Cover for the electronics box of a quadcopter that flies in rain (IP53). Measure from the centre of the box's rim, z up, nose toward +y.

- The box is 312 mm square outside, with its corners cut back by 25 mm. Its rim is 7 mm wide and set in 2.5 mm from that outline all round, which makes it 307 mm square. A foam strip lies 4 to 8 mm in from the box's outline and stands 1.3 mm proud of the rim; it has to be pressed flush.
- Two hinges turn about the line y = 160, z = 0. Their leaves lie against y = 156 and take M3 screws at x = ±86 and ±104, z = 13. The lid opens by 110 degrees.
- Hooks on the box's flanks pull on 4 mm pins at y = -115, z = 11, which must reach x = ±158.
- A satellite receiver inside reaches z = 45.6 at x = 0, y = 62, and is 18 mm square at its top. It must see the sky through the lid.
- It should be light. 100 a year are needed.

The receiver rules out metal, and 100 a year don't pay for a mould of this size. Nylon powder printing gives a radio-transparent shell with every boss in one piece.

The shell is 50 mm high with a 2 mm wall, so its roof clears the receiver by 2.4 mm. Sloping facets lead the rain off. Three ribs, 1.6 mm thick, stiffen the flat roof. They run at x = ±51 and y = 0, and so miss the receiver, for which they would hang too low.

A flat ring 2.5 mm thick runs round the inside of the edge and covers the whole width of the foam strip. At the hinges, pads bring the surface out to y = 156, with bosses behind them for melted-in M3 inserts, since threads cut straight into nylon wear out soon. Two more bosses hold the hook pins, which are glued into holes 7.5 mm deep.

CAD program (build123d, mm):

```python
"""Lid."""

from build123d import *

PIN_D = 4
BOX, BOX_CORNER, BOX_WALL = 312, 25, 2.5
RIM_Z = 55
RIM_W = 7
LID_BOSS_R = 4.5
INSERT_ROOM = 6
M3_INSERT = 4
LID_H, LID_RIM, LID_TOP, LID_WALL, LID_FACET = 50, 7, 204, 2, 302
LID_RIB_T, LID_RIB_H = 1.6, 5
LID_HINGE_X = 95
LID_HINGE_PITCH = 18
LID_HINGE_REACH = 13
LID_HINGE_LEAF = 25
LID_PAD_W = 34
HOOK_Y = -115
HOOK_Z = 36
HOOK_L = 30
DOWN = (Align.CENTER, Align.CENTER, Align.MAX)


def outline(corners):
    """A closed outline through corners (x, y), or (x, y, radius) where they are rounded."""
    if sum(a[0] * b[1] - a[1] * b[0] for a, b in zip(corners, corners[1:] + corners[:1])) < 0:
        corners = corners[::-1]
    with BuildSketch() as sketch:
        Polygon(*[corner[:2] for corner in corners], align=None)
        for x, y, *radius in corners:
            if radius:
                fillet(sketch.vertices().sort_by_distance((x, y, 0))[0], radius[0])
    return sketch.sketch


def both_ways(half):
    """Corners on the +x side, followed by their mirror images."""
    return half + [(-x, *rest) for x, *rest in reversed(half)]


def octagon(width, corner, inset=0, radius=2):
    """A square with cut corners, set in all round."""
    side = width / 2 - inset
    cut = side - corner + inset * (2 - 2 ** 0.5)
    return outline(both_ways([(cut, -side, radius), (side, -cut, radius), (side, cut, radius), (cut, side, radius)]))


def block(x, y, z):
    """A box between pairs of coordinates."""
    return Solid.make_box(abs(x[1] - x[0]), abs(y[1] - y[0]), abs(z[1] - z[0]), Plane((min(x), min(y), min(z))))


LID_HINGE_SCREWS = [side * LID_HINGE_X + offset for side in (-1, 1) for offset in (-LID_HINGE_PITCH / 2, LID_HINGE_PITCH / 2)]


def cockpit_ring(outer, inner):
    """A band that follows the enclosure's wall between two insets."""
    with BuildSketch() as ring:
        add(octagon(BOX, BOX_CORNER, outer))
        add(octagon(BOX, BOX_CORNER, inner), mode=Mode.SUBTRACT)
    return ring.sketch


def lid_dome(wall):
    """The faceted lid, set in by wall."""
    base, corner = BOX - 2 * BOX_WALL, (BOX - BOX_CORNER) * 2 ** 0.5 - 2 * BOX_WALL
    with BuildPart() as dome:
        extrude(octagon(BOX, BOX_CORNER, BOX_WALL + wall), LID_H - wall)
        for bottom, top, angle in ((base, LID_TOP, 0), (corner, LID_FACET, 45)):
            slope = (bottom - top) / (LID_H - LID_RIM)
            thinned = wall * (4 + slope ** 2) ** 0.5
            for z in (0, LID_H + 1):
                with BuildSketch(Plane.XY.offset(z)):
                    Rectangle(bottom - slope * (z - LID_RIM) - thinned, bottom - slope * (z - LID_RIM) - thinned, rotation=angle)
            loft(mode=Mode.INTERSECT)
        if not wall:
            fillet(dome.faces().sort_by(Axis.Z)[-1].edges(), 6)
    return dome.part


side = BOX / 2
with BuildPart() as lid:
    add(lid_dome(0))
    for way in (-1, 1):  # pads for the hinges, anchors for the hooks
        add(block((way * LID_HINGE_X - LID_PAD_W / 2, way * LID_HINGE_X + LID_PAD_W / 2), (side - 30, side), (1, LID_HINGE_LEAF + 1)))
        add(block((way * (side - 16), way * (side - 0.5)), (HOOK_Y - 7, HOOK_Y + 7), (3, HOOK_Z + HOOK_L - RIM_Z + 5)))
    add(lid_dome(LID_WALL), mode=Mode.SUBTRACT)
    extrude(cockpit_ring(BOX_WALL + 1, BOX_WALL + RIM_W), 2.5)
    with Locations(Pos(Z=LID_H - 1)):  # ribs under the roof
        with GridLocations(LID_TOP / 2, 0, 2, 1):
            Box(LID_RIB_T, LID_TOP, LID_RIB_H, align=DOWN)
        Box(LID_TOP, LID_RIB_T, LID_RIB_H, align=DOWN)
    with Locations(*[Plane((x, side, LID_HINGE_REACH), z_dir=(0, 1, 0)) for x in LID_HINGE_SCREWS]):
        Cylinder(LID_BOSS_R, INSERT_ROOM + 2, align=DOWN)
        Hole(M3_INSERT / 2, INSERT_ROOM)
    with Locations(*[Plane((way * (side - 0.5), HOOK_Y, HOOK_Z + HOOK_L - RIM_Z), z_dir=(way, 0, 0)) for way in (-1, 1)]):
        Cylinder(LID_BOSS_R, 10, align=DOWN)
        Hole(PIN_D / 2 + 0.1, 7.5)

result = lid.part
```
